Needed: the upper half of the clamp that joins a drone's motor mount to its arm. All distances run inboard from the rotor's axis, along the arm.

The arm is a carbon tube, 30 mm outside with a 1.5 mm wall, ending at 46. The mount cradles it from below, with its top faces 0.6 mm under the tube's axis and four M3 threads at 67 and 75, 21 mm either side. From 52 outward the mount closes round the tube with 0.1 mm of play all round, so the cap must stop short of that. The clamp's mouth is at 80.

The tube has a 3.2 mm hole on top at 62, for an M3 screw that sets the motor upright. Rotor lift of 106 N tips the mount about the cradle's end at 52 and pushes the cap's mouth down on the tube with about 197 N (106 × 52 / 28). The motor vibrates, and the tube must not be crushed at one spot. Annual need: 1200.

The shape is the same all along the tube, so it is an extrusion: 6063-T6, sawn to 27.6 mm, with the ears trimmed and drilled on a mill. At 1200 a year this saves milling a 30 mm half bore into every piece.

The cap runs from 80 to 52.4, clear of the mount's closed part. Its bore matches the tube over the full length and spreads the 197 N, since carbon tube fails by local crushing. The split faces stay 1.2 mm apart, so the screws squeeze the tube and don't just bring metal to metal.

Ears 5 mm thick reach 25 mm either side. They run only from 80 to 58, where the four screws are. The crown is 3.5 mm thick on top, with a flat about 10 mm wide for the M3 setting screw at 62, which threads into the cap and enters the tube's hole. A shallow groove runs along each flank.

The model, in CadQuery:

```python
"""Clamp cap. The origin is where the rotor's axis crosses the tube's; x runs outward, so distances inboard are negative, and z points up."""

import cadquery as cq

TUBE_D = 30
CLEAR = {3: 3.4, 4: 4.5, 5: 5.5}
NECK_R = 18
NECK_END = -80
TUBE_END = -46
EAR_HALF, EAR_END, EAR_T, SPLIT, CAP_SCREWS, CAP_SCREW_Y, CLOCK_SCREW_X = 25, -58, 5, 0.6, (-75, -67), 21, -62
CAP_FLAT, CAP_TOP, CAP_GROOVE = 7, 18.5, (17.2, 8.2, 1)  # a groove along each flank: across, up, radius
COLLAR_END = -52
BOTH = (1, -1)

EAR_SCREWS = [(x, s * CAP_SCREW_Y) for x in CAP_SCREWS for s in BOTH]


def neck_plan(end):
    """The clamp from above: ears at its mouth, then as wide as the neck."""
    neck = (
        cq.Workplane("XY")
        .center((NECK_END + end) / 2 + 1, 0)
        .rect(end - NECK_END - 2, 2 * NECK_R)
        .extrude(CAP_TOP)
    )
    return (
        cq.Workplane("XY")
        .center((NECK_END + EAR_END) / 2, 0)
        .rect(EAR_END - NECK_END, 2 * EAR_HALF)
        .extrude(CAP_TOP)
        .edges("|Z")
        .fillet(2)
        .union(neck)
        .edges("|Z")
        .edges(cq.selectors.BoxSelector((EAR_END - 1, -NECK_R - 1, -1), (EAR_END + 1, NECK_R + 1, CAP_TOP + 1)))
        .fillet(4.9)
    )


NECK_CROWN = [(NECK_R - 0.3, SPLIT + EAR_T), (NECK_R - 2, 11), (CAP_FLAT, CAP_TOP)]
CAP_END = COLLAR_END - 0.4


def make_clamp_cap():
    length = CAP_END - NECK_END
    mouth = cq.Workplane("YZ", origin=(NECK_END, 0, 0))

    # The clamp from its mouth, from one half of its outline; the crown's corners are round.
    half = [(EAR_HALF, SPLIT), (EAR_HALF, SPLIT + EAR_T), *NECK_CROWN]
    cap = (
        mouth.polyline(half + [(-y, z) for y, z in half[::-1]])
        .close()
        .extrude(length)
        .edges("|X")
        .filter(lambda e: e.Center().z > 10)
        .fillet(5)
    )

    bore = mouth.circle(TUBE_D / 2).extrude(length)
    grooves = (
        mouth.pushPoints([(s * CAP_GROOVE[0], CAP_GROOVE[1]) for s in BOTH])
        .circle(CAP_GROOVE[2])
        .extrude(length)
    )
    cap = cap.cut(bore).cut(grooves).intersect(neck_plan(TUBE_END))

    ear_holes = cq.Workplane("XY").pushPoints(EAR_SCREWS).circle(CLEAR[3] / 2).extrude(CAP_TOP)
    clock_hole = cq.Workplane("XY").center(CLOCK_SCREW_X, 0).circle(3 / 2).extrude(CAP_TOP + 1)
    return cap.cut(ear_holes).cut(clock_hole)


result = make_clamp_cap()
```
